- Sets the volume of a pipette: turning it in a nut shifts where a 4 mm piston rests. 50,000 a year.
- Datum (mm): top face of the nut at the 200 µL setting, heights up.
- Nut: M5 x 0.8, from -10 to 0. The dial covers 18 turns, in which the nut climbs the spindle, and must stop half a turn past each end.
- Piston head: socket 4.3 across, floor at -15.05, rim at -11.85. Its spring presses up with about 4.6 N, rising to 8.4 N when the spindle is 18.5 lower, and it does not turn.
- Handle: 6.2 holes, between 0 and 28.
- Counter ring: hexagonal hole, 5.12 across flats, 22.8 to 25.8. It must be turned in every position while the spindle slides 18.5 down.
- Knob: hexagonal socket, 5.3 across flats, from 55 up.
- Calibration: an M3 screw reaches down to 59.5, ±0.75; a spring 4.6 across stands on the spindle's end at 64.5.
- Steam at 121 °C.

One turn of the M5 x 0.8 thread moves the 4 mm piston 0.8 mm, or 12.57 x 0.8 = 10.05 µL, which suits a decimal counter.

The counter ring and the knob both need a drive that slides, so the upper 49.7 mm is a 5 mm hexagon. Turning from hexagon bar leaves those flats as bought, and only the lower end is cut round. Stainless 303 cuts cleanly for the fine thread and the small tapped hole, and stands the steam.

The dial's limits are on the spindle. The hexagon's shoulder starts 14.8 mm above the nut, which is 18.5 turns. A groove for a 3.2 mm E-clip lies 0.4 mm below the nut, half a turn. A 3.8 mm relief lets the thread run out before the shoulder.

The foot is a plain 4 mm pivot with a chamfer, which turns in the piston head's socket. The top is tapped M3, 7 mm deep: the screw enters 5 mm, and up to 5.75 mm when adjusted.

CAD program (FreeCAD, mm):

```python
"""Spindle. Heights in the solid count up from its foot, which is at -15.05 from the brief's datum.
STOP_Z, KNOB_Z and SPINDLE_Z count from the handle's lower rim, 55.5 below that datum."""

import math

import FreeCAD as App
import Part
from FreeCAD import Vector

SPINDLE_D = 5
PITCH = 0.8
HEX = 5
TURNS = 18
SPARE_TURN = 0.5
STOP_Z = 55.5
CLIP = (3.2, 7, 0.6)
CLIP_PLAY = 0.05
CLIP_D = CLIP[0]
CLIP_W = CLIP[2] + CLIP_PLAY
KNOB_Z = 110.5
SOCKET_L = 9.5
NUT_L = 10
PIVOT_D = 4
PIVOT_L = 4
RELIEF_D = 3.8
RELIEF_L = 1.6
SPINDLE_CHAMFER = 0.5
HEX_END = 4.7
SPINDLE_Z = STOP_Z - NUT_L - SPARE_TURN * PITCH - CLIP_W - PIVOT_L
HEX_FROM, HEX_TO = STOP_Z + (TURNS + SPARE_TURN) * PITCH - SPINDLE_Z, KNOB_Z + SOCKET_L - SPINDLE_Z
CAL_D = 3
CAL_DRILL = 2.5
TAP_L = 7
DRILL_L = 9.5


def outline(*run):
    """A closed outline through corners."""
    points = [Vector(x, 0, z) for x, z in run]
    return Part.Face(Part.makePolygon(points + points[:1]))


def turn(profile):
    return profile.revolve(Vector(0, 0, 0), Vector(0, 0, 1), 360)


r, pivot, start, edge = SPINDLE_D / 2, PIVOT_D / 2, PIVOT_L + CLIP_W, SPINDLE_CHAMFER
spindle = turn(outline(
    (0, 0), (pivot - edge, 0), (pivot, edge), (pivot, PIVOT_L),
    (CLIP_D / 2, PIVOT_L), (CLIP_D / 2, start), (pivot, start),
    (r, start + r - pivot), (r, HEX_FROM - RELIEF_L),
    (RELIEF_D / 2, HEX_FROM - RELIEF_L), (RELIEF_D / 2, HEX_FROM), (0, HEX_FROM),
))

corner = HEX / 2 / math.cos(math.radians(30))
corners = [
    Vector(corner * math.cos(math.radians(60 * i)), corner * math.sin(math.radians(60 * i)), HEX_FROM)
    for i in range(6)
]
hexagon = Part.Face(Part.makePolygon(corners + corners[:1]))
spindle = spindle.fuse(hexagon.extrude(Vector(0, 0, HEX_TO - HEX_FROM)))

spindle = spindle.cut(turn(outline((HEX_END / 2, HEX_TO), (HEX_END / 2 + 1, HEX_TO), (HEX_END / 2 + 1, HEX_TO - 1))))  # lead-in
for d, depth in ((CAL_D, TAP_L), (CAL_DRILL, DRILL_L)):
    spindle = spindle.cut(Part.makeCylinder(d / 2, depth, Vector(0, 0, HEX_TO - depth)))

result = spindle.removeSplitter()
Part.show(result)
```
